Design the upright housing for the hand lift of a benchtop rotary evaporator, 3,000 a year, splashed with water, ethanol and acetone. It stands on a base with 100.8 x 105.4 mm of room in plan and carries, 476 mm higher, a plate that steadies the lift's two guide rods; filled glass pulls the rods forward with 60 N x 147 mm = 8.8 Nm. Measured back from the front face, an 84 mm wide carriage, its front corners rounded to a 17 mm radius, runs inside from 8 to 50 mm, its 22 mm axle and 8 mm thick lever pass out through the front over 150 mm of travel, a 3 mm thick rack on the centreline from 53 to 71.4 mm needs support at its sides and back, and a depth stop 36 mm wide must clamp across the front opening at any height with 667 N.

The housing is the same at every height, so it is an extruded length of 6063-T6, 476 mm long. The rods guide the carriage, so the profile's tolerances stay out of the lift.

- **Slot:** 26 mm wide, which leaves 2 mm each side of the axle. Its lips are 6 mm thick against 3 mm for the walls, because the depth stop squeezes them.
- **Web:** it crosses the profile 72 mm behind the front and closes a cell at the back. That cell resists twisting, which a slotted section alone does poorly.
- **Rack groove:** two ribs on the web stand 3.4 mm apart and 6 mm deep. They hold the 3 mm rack upright with 0.2 mm of play a side.
- **Screw ports:** four 4.2 mm ports run the full length and are tapped M5, 15 mm deep, at both ends. Base and plate then need no brackets. Each port opens inward through a 2 mm slit.

The outline narrows from 100 mm at the front to 82 at the back.

The part in FreeCAD (millimetres):

```python
"""Column."""

import math

import FreeCAD as App
import Part
from FreeCAD import Vector

UP = Vector(0, 0, 1)
SIDES = (-1, 1)
PLATE = 3
PLINTH_TOP = 38
COLUMN_W, COLUMN_BACK_W, COLUMN_D, COLUMN_TOP, COLUMN_WALL = 100, 82, 105, 514, 3
SLOT_W, LIP, WEB_Y = 26, 6, 72
PORTS = [(s * x, y) for s in SIDES for x, y in ((41, 9), (33, 96))]
COLUMN_L = COLUMN_TOP - PLINTH_TOP


def upright_edges(shape):
    return [e for e in shape.Edges if e.BoundBox.ZLength > COLUMN_L / 2]


def bar(x, y, width, depth):
    """Full-length bar centred on (x, y)."""
    return Part.makeBox(width, depth, COLUMN_L, Vector(x - width / 2, y - depth / 2, 0))


def column_outline(inset=0):
    front, back = COLUMN_W / 2, COLUMN_BACK_W / 2
    side = Part.Arc(Vector(front, 0, 0), Vector(front - 1.5, COLUMN_D / 2, 0), Vector(back, COLUMN_D, 0))
    circle = side.toShape().Curve
    centre, radius = circle.Center, circle.Radius - inset
    right = [
        Vector(centre.x + math.sqrt(radius**2 - (y - centre.y) ** 2), y, 0)
        for y in (inset, COLUMN_D / 2, COLUMN_D - inset)
    ]
    left = [Vector(-p.x, p.y, 0) for p in right]
    wire = Part.Wire([
        Part.LineSegment(left[0], right[0]).toShape(),
        Part.Arc(*right).toShape(),
        Part.LineSegment(right[2], left[2]).toShape(),
        Part.Arc(left[2], left[1], left[0]).toShape(),
    ])
    outline = Part.Face(wire).extrude(UP * COLUMN_L)
    return outline.makeFillet(6 - inset, upright_edges(outline))


def column_body():
    # web, lips, rack groove and screw ports
    inner = [
        bar(0, WEB_Y + COLUMN_WALL / 2, COLUMN_W, COLUMN_WALL),
        bar(0, LIP / 2, SLOT_W + 14, LIP),
    ]
    inner += [bar(s * (PLATE + 0.2), WEB_Y - 2, PLATE, 8) for s in SIDES]
    for x, y in PORTS:
        block = bar(x * 1.06, y + (2.5 if y > WEB_Y else -2.5), 14, 14)
        inner.append(block.makeFillet(4, upright_edges(block)))
    inner = inner[0].multiFuse(inner[1:]).removeSplitter()

    body = column_outline().cut(column_outline(COLUMN_WALL).cut(inner))
    body = body.cut(bar(0, 0, SLOT_W, 2 * LIP + 2)).removeSplitter()
    mouth = [
        e for e in upright_edges(body)
        if abs(e.CenterOfMass.x) < SLOT_W and e.CenterOfMass.y < 1
    ]
    return body.makeFillet(1, mouth)


def screw_port(m, depth):
    """Open bore along Z, slotted towards +X and tapped from both ends."""
    bore = Part.makeCylinder(2.1, COLUMN_L)
    return bore.multiFuse([
        Part.makeBox(6, 2, COLUMN_L, Vector(0, -1, 0)),
        Part.makeCylinder(m / 2, depth),
        Part.makeCylinder(m / 2, depth, Vector(0, 0, COLUMN_L - depth)),
    ])


column = column_body()
port = screw_port(5, 15)
for x, y in PORTS:
    at = App.Placement(Vector(x, y, 0), App.Rotation(UP, 180 if x > 0 else 0))
    column = column.cut(port.transformed(at.toMatrix()))

result = column.removeSplitter()
Part.show(result)
```
